- Middle body of a servo motor: holds the wound stator, carries its heat out and joins the two end housings. Lengths run from its front face.
- End housings: faces 140 mm apart. Front spigot 89.95 mm, rear spigot 91.95 mm, each 6 mm long with an O-ring.
- Stator stack: 92.18 to 92.21 mm across, from 19 to 103 mm, gripped by the body. Its front insulator is 89.4 mm across.
- Four M5 tie bolts run the full length at (−29, 44.5) mm from the axis, repeated every 90°.
- Four M8 screws, heads 13 mm, on a 115 mm circle at 45° to the flats, are reached by a long key along the outside.
- One flat side takes a 35 × 24 mm label.
- 18 N m peak torque, body up to 120 °C, washdown outside.
- Room: 115 mm square. 8,000 a year.

The section can stay the same over the whole length, so I extrude it in 6063-T6 with the four 5.6 mm bolt holes in it, then saw and bore it. Each of the four flats carries a bolt lobe. Between them the wall drops to a 49.5 mm radius, which lets the M8 heads and the key pass.

The bore is 92 H7 from the rear, so the stack is at least 0.145 mm tight cold. At 120 °C about 0.04 mm is left. On the 3.5 mm wall that gives some 2 MPa, and at a friction of 0.1 about 220 N m, far over 18. The tightest pair stretches the thin wall by 0.21/92, at most 157 MPa.

The first 19 mm are bored 90 mm, for the front spigot, which leaves a 1 mm step at the stack's front end. Both mouths have a slim lead-in, 0.5 by 1.5 mm, for the O-rings.

The part in CadQuery (millimetres):

```python
"""Stator housing."""

import math
import cadquery as cq

BODY = 100
LOBE, LOBE_R = 34.5, 3.5  # a flat's edge on the tie bolt's side
EDGE, EDGE_R = 30, 3  # its other edge
WALL_R, WALL_FROM, WALL_TO = 49.5, 132, 139  # the round wall in a relief, and its angles
WALL_BLEND, SHELF_BLEND = 2, 4
TIE_X, TIE_Y, TIE_HOLE = -29, 44.5, 5.6
HOUSING_AT = 11
REAR_AT = 151
LEAD_IN = 0.5
FRONT_BORE = 90
STACK_AT = 30
STATOR_SEAT = 92
HOUSING_L = REAR_AT - HOUSING_AT


def turned(x, y, degrees):
    c, s = math.cos(math.radians(degrees)), math.sin(math.radians(degrees))
    return x * c - y * s, x * s + y * c


def pattern(x, y, count):
    """The point (x, y), repeated round the axis."""
    return [turned(x, y, 360 * k / count) for k in range(count)]


TIES = pattern(TIE_X, TIE_Y, 4)


def body(length):
    """The pinwheel outline, extruded, with its corners rounded."""
    foot, heel = turned(WALL_R, 0, WALL_FROM), turned(WALL_R, 0, WALL_TO)
    quarter = [(*turned(*heel, -90), SHELF_BLEND), (EDGE, BODY / 2, EDGE_R), (-LOBE, BODY / 2, LOBE_R), (*foot, WALL_BLEND)]
    outline = cq.Workplane("XY").moveTo(*quarter[0][:2])
    for a in range(0, 360, 90):
        for x, y, _ in quarter[1:]:
            outline = outline.lineTo(*turned(x, y, a))
        outline = outline.threePointArc(turned(WALL_R, 0, a + (WALL_FROM + WALL_TO) / 2), turned(*heel, a))
    solid = outline.close().extrude(length)
    for x, y, r in quarter:
        corners = pattern(x, y, 4)
        solid = (
            solid.edges("|Z")
            .filter(lambda e: any(math.dist((e.Center().x, e.Center().y), p) < 1e-3 for p in corners))
            .fillet(r)
        )
    return solid


front, seat, step = FRONT_BORE / 2, STATOR_SEAT / 2, STACK_AT - HOUSING_AT
tie_holes = cq.Workplane("XY").pushPoints(TIES).circle(TIE_HOLE / 2).extrude(HOUSING_L)
bore = (
    cq.Workplane("XZ")
    .polyline([(0, 0), (front + LEAD_IN, 0), (front, 3 * LEAD_IN), (front, step), (seat, step), (seat, HOUSING_L - 3 * LEAD_IN),
               (seat + LEAD_IN, HOUSING_L), (0, HOUSING_L)])
    .close()
    .revolve(360, (0, 0, 0), (0, 1, 0))
)

result = body(HOUSING_L).cut(tie_holes).cut(bore)
```
